The first wheel after the motor of a portable drill also forms the middle of its slipping clutch. It is driven both ways by a pinion of 8 teeth, module 0.8, right-hand helix of 20°, profile shift +0.45 and 9.5 mm width, at 16,700 rpm and a centre distance of 23.41 mm, for a ratio of 5.875; it turns on a bronze bush, 18.04 mm in diameter and 10 mm long, and a lining of 36 x 18.3 mm is pressed on each of its sides with 2,000 N. Below 6.2 N m it must carry the shaft along by friction alone, above that it slips, in oil mist; another shaft's surface lies 21 mm from its axis, and 2,000 machines a year take one each.

This wheel is gear and friction plate in one, so its teeth, sides and bore all have to be hard. I make it of 16MnCr5, hobbed and case-hardened, then ground on both sides and in the bore.

The ratio asks for 8 x 5.875 = 47 teeth, with a left-hand helix of 20° to suit the pinion. On 8 mm of width the helix overlaps by 8 x sin 20° / (π x 0.8) = 1.09 pitches, so the next tooth is always entering before one leaves. The pinion is wider and covers the wheel at both ends.

The tips measure 40.9 mm and pass the other shaft with about 0.5 mm. The roots lie at 37.3 mm, outside the 36 mm linings, which therefore rub on unbroken faces.

The bore is plain, without a keyway, since the wheel must be able to slip. At 18.08 mm it has 0.04 mm of play on the bush.

The model, in build123d:

```python
"""Clutch wheel."""

import math
from collections import namedtuple
from build123d import *

Z = Vector(0, 0, 1)
CUT = Mode.SUBTRACT
RUN = 0.04  # running play; the bore takes it twice, since the bush is 0.04 over its nominal 18
KEYWAY_CORNER = 0.5
FIRST, HELIX = (0.8, 8, 47, 0.45), 20
BACKLASH = 0.06  # off each tooth
TOPPED, TOPPING = 12, 0.1  # pinions of up to so many teeth are turned this much smaller, which leaves their tips a land of a quarter module
Teeth = namedtuple("Teeth", "module count shift z width helix lead")


def wheel(stage, z, width, helix=0, lead=0):
    return Teeth(stage[0], stage[2], -stage[3], z, width, -helix, lead)


KEY_DEPTH = {4: (2.5, 1.8), 5: (3, 2.3), 6: (3.5, 2.8), 8: (4, 3.3)}  # in the shaft, in the hub
CLUTCH_SEAT = 12
FIRST_W = 8
CLUTCH_BUSH = (CLUTCH_SEAT, 18, 10)  # the wheel slips on it, and it centres the linings
BORE_LEAD = 0.2
CLUTCH_BORE = CLUTCH_BUSH[1] + 2 * RUN
FIRST_WHEEL = wheel(FIRST, 0, FIRST_W, HELIX)


def outline(plane, *corners):
    """A polygon of (u, v) or (u, v, corner radius)."""
    points = [c[:2] for c in corners]
    if sum(a[0] * b[1] - b[0] * a[1] for a, b in zip(points, points[1:] + points[:1])) < 0:
        points.reverse()
    with BuildSketch(plane) as sketch:
        Polygon(*points, align=None)
        for u, v, r in (c for c in corners if len(c) > 2):
            fillet(sketch.vertices().sort_by_distance((u, v, 0))[0], r)
    return sketch.sketch


def rounded(r, *corners):
    return [(*corner, r) for corner in corners]


def turned(*profile, mode=Mode.ADD):
    """A closed profile of (diameter, z) or (diameter, z, corner radius), turned about z."""
    revolve(outline(Plane.XZ, *((p[0] / 2, *p[1:]) for p in profile)), Axis.Z, mode=mode)


def keyway(d, key, play, side):
    """DIN 6885, in a hub."""
    half, floor = side * (key[0] + play) / 2, side * (d / 2 + KEY_DEPTH[key[0]][1])
    return (0, -half), *rounded(KEYWAY_CORNER, (floor, -half), (floor, half)), (0, half)


def gear_bore(d, length, key=None, play=0, sides=(1,)):
    turned((0, 0), (d + 2 * BORE_LEAD, 0), (d, BORE_LEAD), (d, length - BORE_LEAD), (d + 2 * BORE_LEAD, length), (0, length), mode=CUT)
    if key:
        for side in sides:
            extrude(outline(Plane.XY, *keyway(d, key, play, side)), length, mode=CUT)


def tip_d(module, count, shift, helix=0):
    return module * (count / math.cos(math.radians(helix)) + 2 + 2 * shift) - TOPPING * (count <= TOPPED)


def twist(module, count, helix, length):
    return math.degrees(2 * length * math.sin(math.radians(helix)) / (module * count))


def tooth_section(module, count, shift, z, helix, backlash):
    """Hobbed involute teeth of 20 degrees, one of them on +x."""
    lean, slope = math.cos(math.radians(helix)), math.tan(math.radians(20))
    pressure, pitch = math.atan(slope / lean), module * count / lean / 2
    base, root, tip = pitch * math.cos(pressure), pitch - (1.25 - shift) * module, tip_d(module, count, shift, helix) / 2
    half = (math.pi / 2 + 2 * shift * slope) / count - backlash / 2 / pitch
    foot, run_out = half + (pitch - root) * math.tan(pressure) / pitch, (pitch - root) / math.tan(pressure)
    form = math.hypot(root, run_out)
    flank = [(math.hypot(root, t), foot + t / pitch - math.atan(t / root)) for t in (0, 0.35 * run_out, 0.7 * run_out)]
    for r in (form + (tip - form) * k / 4 for k in range(5)):
        roll = math.acos(base / r)
        flank.append((r, half + math.tan(pressure) - pressure - math.tan(roll) + roll))
    step = 2 * math.pi / count
    polar = lambda r, angle: (r * math.cos(angle), r * math.sin(angle))
    rim = []
    for middle in (k * step for k in range(count)):
        rising, falling = ([Vector(polar(r, middle + side * a)) for r, a in flank] for side in (-1, 1))
        rim += [
            Edge.make_spline(rising),
            Edge.make_three_point_arc(rising[-1], polar(tip, middle), falling[-1]),
            Edge.make_spline(falling[::-1]),
            Edge.make_three_point_arc(falling[0], polar(root, middle + step / 2), polar(root, middle + step - foot)),
        ]
    return Pos(0, 0, z) * Face(Wire(rim))


def teeth(module, count, shift, z, width, helix=0, lead=0, ease=()):
    """Those that slide into mesh are chamfered by lead; ease is taken off the clockwise and the anticlockwise flank toward +z, or toward -z if negative."""
    full, eased = (z + width, z) if sum(ease) < 0 else (z, z + width)
    face = tooth_section(module, count, shift, full, helix, BACKLASH)
    if helix:
        add(Solid.extrude_linear_with_rotation(face, (0, 0, z), Z * width, twist(module, count, helix, width)))
    elif ease:
        thinned = tooth_section(module, count, shift, eased, helix, BACKLASH + abs(sum(ease)))
        loft([face, thinned.rotate(Axis.Z, math.degrees((abs(ease[0]) - abs(ease[1])) / (module * count)))], ruled=True)
    else:
        extrude(face, width, dir=Z)
    if lead:
        tip = tip_d(module, count, shift, helix) / 2
        for side, inward in ((z, 1), (z + width, -1)):
            turned((2 * (tip - lead), side), (2 * (tip + 1), side), (2 * (tip + 1), side + inward * (lead + 1)), mode=CUT)


rim = FIRST_WHEEL
hole = CLUTCH_BORE
key = None

with BuildPart() as gear:
    teeth(*rim)
    gear_bore(hole, rim.width, key)

result = gear.part
```
